An upright that holds an air cylinder over a test nest. Heights are from its lower end, depths from its front face, in mm.

- A foot below it offers two M8 screws at depths 15 and 75, and two 5 mm dowels, 8 proud, at 33 and 57, all in the middle of the thickness.
- The cylinder's bracket covers the front from height 240 to 350. Its slot, 24.2 wide, takes the upright's front edge, and three M6 screws enter 12 deep at heights 275, 305 and 335.
- A sensor sits on the right side: M3 at depth 57, heights 20 and 40.
- A cable distributor sits on a back face at depth 90: M3 at heights 136 and 212.
- The cylinder pulls up with 785 N at most, on a line 46 ahead of the front face.
- The machine is carried by hand, so weight counts.
- Forty a year, for a dry factory.

The bracket's slot sets the thickness: 24 mm, with 0.1 mm at each side. The distributor sets the depth of 90 mm. Milled from aluminium flat bar, such a block is far stronger than the load asks, so I take metal out.

Two windows, 52 mm wide, leave a front leg of 20 mm and a rear leg of 18 mm, with a 20 mm bridge between the windows. They save about 0.5 kg. The pull ahead of the post stretches the front leg: 785 x 127/71 = 1,400 N on 20 x 24 mm, or 3 MPa.

Below the lower window 46 mm stays solid for the M8 threads, dowel holes and sensor threads. Above 235 mm the back slopes in to 28 mm at the top, since the bracket shares the bending there.

The profile and windows are cut with the post lying on its side. The end and edge holes are drilled in a jig.

CAD program (FreeCAD, mm):

```python
"""Post. Lies on its left side: x from the front edge, y up from the foot."""

import math
import FreeCAD as App
import Part
from FreeCAD import Vector

# diameter and core
M3 = (3, 2.5)
M6 = (6, 5)
M8 = (8, 6.8)
DOWEL_SLIP = 5.1
DOWEL_PILOT, DOWEL_DRILL = 4.8, 10.5
EDGE = 0.5
LEAD_IN = 0.3
POINT = math.tan(math.radians(31))  # height of a 118 degree drill point over its radius
BASE_T = 15
DECK_SINK = 9
DECK_SCREW_L = 16
BASE_Z = DECK_SCREW_L + DECK_SINK - BASE_T
BASE_TOP = BASE_Z + BASE_T
POST_T = 24
POST_D = 90
POST_H = 350
POST_TOP_D, POST_SHOULDER = 28, 235  # the back slopes in above the shoulder
WINDOW_W, WINDOW_R, WINDOW_X = 52, 10, 46
WINDOWS = [(46, 130), (150, 230)]  # from and to
POST_SCREWS, POST_DOWELS, POST_TAP, POST_DRILL = 60, 24, 16, 20  # in the post's end
FOOT_T = 15
ADAPTER_H = 110
ADAPTER_SCREWS = (35, 65, 95)
FACE_TAP = 16
FACE_DRILL = 19
POST_Z = BASE_TOP + FOOT_T
EYE_AT = (57, 30)
EYE_SCREWS = 20
EYE_TAP = 8.5
EYE_DRILL = 10.5
HUB_Z = 214
HUB_SCREWS = 76
HUB_TAP = 10
HUB_DRILL = 12
X, Y, Z = Vector(1, 0, 0), Vector(0, 1, 0), Vector(0, 0, 1)


def pair(pitch, middle=0):
    return middle - pitch / 2, middle + pitch / 2


def drilled(d, depth, at, into):
    """A blind hole that ends in the drill's point."""
    hole = Part.makeCylinder(d / 2, depth, at, into)
    point = Part.makeCone(d / 2, 0, d / 2 * POINT, at + into * depth, into)
    return hole.fuse(point)


def chamfered(d, depth, at, into):
    r = d / 2 + LEAD_IN
    hole = Part.makeCylinder(d / 2, depth, at, into)
    return hole.fuse(Part.makeCone(r, 0, r, at, into))


def tapped(thread, depth, drill, at, into):
    d, core = thread
    return chamfered(d, depth, at, into).fuse(drilled(core, drill, at, into))


def reamed(d, depth, at, into):
    return chamfered(d, depth, at, into).fuse(drilled(DOWEL_PILOT, DOWEL_DRILL, at, into))


POST_OUTLINE = [(0, 0), (POST_D, 0), (POST_D, POST_SHOULDER), (POST_TOP_D, POST_H), (0, POST_H)]
POST_FACE_TAPS = [POST_H - ADAPTER_H + h for h in ADAPTER_SCREWS]
POST_BACK_TAPS = pair(HUB_SCREWS, HUB_Z - POST_Z)
EYE_TAPS = [(EYE_AT[0], y) for y in pair(EYE_SCREWS, EYE_AT[1])]

outline = Part.makePolygon([Vector(x, y, 0) for x, y in POST_OUTLINE + POST_OUTLINE[:1]])
post = Part.Face(outline).extrude(Z * POST_T)
for low, high in WINDOWS:
    window = Part.makeBox(WINDOW_W, high - low, POST_T, Vector(WINDOW_X - WINDOW_W / 2, low, 0))
    corners = [e for e in window.Edges if abs(e.CenterOfMass.z - POST_T / 2) < 1e-4]
    post = post.cut(window.makeFillet(WINDOW_R, corners))

# The edges of the top and bottom faces, outside and around the windows
rims = [e for e in post.Edges if abs(abs(e.CenterOfMass.z - POST_T / 2) - POST_T / 2) < 1e-4]
post = post.makeChamfer(EDGE, rims)

holes = [tapped(M3, EYE_TAP, EYE_DRILL, Vector(x, y, POST_T), -Z) for x, y in EYE_TAPS]
for x in pair(POST_SCREWS, POST_D / 2):
    holes.append(tapped(M8, POST_TAP, POST_DRILL, Vector(x, 0, POST_T / 2), Y))
for x in pair(POST_DOWELS, POST_D / 2):
    holes.append(reamed(DOWEL_SLIP, DOWEL_DRILL, Vector(x, 0, POST_T / 2), Y))
for y in POST_FACE_TAPS:
    holes.append(tapped(M6, FACE_TAP, FACE_DRILL, Vector(0, y, POST_T / 2), X))
for y in POST_BACK_TAPS:
    holes.append(tapped(M3, HUB_TAP, HUB_DRILL, Vector(POST_D, y, POST_T / 2), -X))

result = post.cut(holes).removeSplitter()
Part.show(result)
```
